The door of a vacuum oven must latch when pushed shut. This part sits on the door's edge and catches a sprung roller on the cabinet.

Door and cabinet sides are flush. Take y rearward from the cabinet's front face, and height from those sides. The shut door ends at y -13 and has two M3 threads at y -24.5, 7.5 mm apart across the latch. The roller is 6 mm across, at y -14.5, height 7.2. Its arm pivots at y 26, height 7.2, and can lift it through 10 degrees. The arm's cheeks are 17 mm apart and its roof is at height 11.5. The arm's mount begins at y 13.

The door pulls forward with up to 60 N and must not shake loose. Its gasket ages, so the catch must adjust by at least 1 mm either way, from outside. 500 a year, wiped with alcohol.

The roller rubs here at every closing, so I mill the part from stainless 303 and passivate it; there is no plating to wear through. The profile is cut on its side in one piece, 14 mm wide, which leaves 1.5 mm to each cheek.

A ramp of 36 degrees starts at y 5.5, below the waiting roller, and rises to a crest at height 10.2. The roller must climb 6 mm, about 8.5 degrees of the arm's 10. It then drops before a tooth whose face leans 5 degrees over it, so the door's pull draws the roller down and not out.

The underside rises behind the door's edge, to clear the cabinet.

Two slots of 3.4 x 6 mm in the 3 mm plate give 1.3 mm of adjustment either way. They leave 7.2 mm of width. There 60 N, acting 6 mm above the plate's middle, bends it with about 33 MPa.

The model, in OpenSCAD:

```openscad
/* Latch keeper. The brief's y runs along x here, and its height along z. As the door shuts, the ramp lifts the roller, which then drops before the tooth. The tooth leans over it, so that the door's pull holds it down.
Its slots set the gasket's squeeze; the screws go in from outside, into clinch nuts in the door. */

$fn = 96;
eps = 0.01;

SIDES = [-1, 1];
CLEAR_3 = 3.4;
EDGE_BREAK = 0.3;
DOOR_Y = -37;
DOOR_DEPTH = 24;
ROLLER_D = 6;
ROLLER_PLAY = 0.15;
ROLLER_Y = -14.5;
PIN_HEIGHT = 7.2;
KEEPER_FRONT = -30;
KEEPER_WIDTH = 14;
KEEPER_T = 3;
TOOTH_TOP = 10.2;
TOOTH_LEAN = 5;
RAMP_Y = [-5.5, 5.5];
RAMP_TIP = [1.3, 2.3];
KEEPER_SCREWS = [for (s = SIDES) [-24.5, s * 3.75]];
KEEPER_SLOT = 6;


function xy(c) = [c[0], c[1]];
function unit(v) = v / norm(v);

// The arc of radius r that rounds corner p, between its neighbours a and b.
function rounded(a, p, b, r) =
    let (
        u = unit(a - p),
        v = unit(b - p),
        half = acos(u * v) / 2,
        centre = p + unit(u + v) * r / sin(half),
        start = p + u * r / tan(half) - centre,
        from = atan2(start[1], start[0]),
        sweep = sign(cross(v, u)) * (180 - 2 * half),
        steps = ceil($fn * abs(sweep) / 360)
    )
    [for (i = [0:steps]) centre + r * [cos(from + sweep * i / steps), sin(from + sweep * i / steps)]];

// A face through corners [u, v], or [u, v, radius] where one is rounded.
module outline(corners) {
    n = len(corners);
    polygon([
        for (i = [0:n - 1])
            let (c = corners[i])
            each len(c) == 3
                ? rounded(xy(corners[(i + n - 1) % n]), xy(c), xy(corners[(i + 1) % n]), c[2])
                : [c]
    ]);
}

// The tooth's leaning face at height z.
function tooth_face(z) =
    ROLLER_Y + (ROLLER_D / 2 + ROLLER_PLAY) / cos(TOOTH_LEAN) - (z - PIN_HEIGHT) * tan(TOOTH_LEAN);

module keeper_profile() {
    crest = RAMP_Y[0];
    tip = RAMP_Y[1];
    outline([
        [KEEPER_FRONT, 0],
        [DOOR_Y + DOOR_DEPTH, 0],
        for (z = RAMP_TIP) [tip, z, EDGE_BREAK],
        [crest, TOOTH_TOP, 3],
        [tooth_face(TOOTH_TOP), TOOTH_TOP, 1.5],
        [tooth_face(KEEPER_T), KEEPER_T, 2.6],
        [KEEPER_FRONT, KEEPER_T, 1]
    ]);
}

module keeper_slots() {
    for (p = KEEPER_SCREWS)
        translate(p)
            hull()
                for (s = SIDES)
                    translate([s * (KEEPER_SLOT - CLEAR_3) / 2, 0])
                        circle(d = CLEAR_3);
}

module keeper() {
    difference() {
        rotate([90, 0, 0])
            linear_extrude(KEEPER_WIDTH, center = true)
                keeper_profile();
        translate([0, 0, -eps])
            linear_extrude(KEEPER_T + 2 * eps)
                keeper_slots();
    }
}

keeper();
```
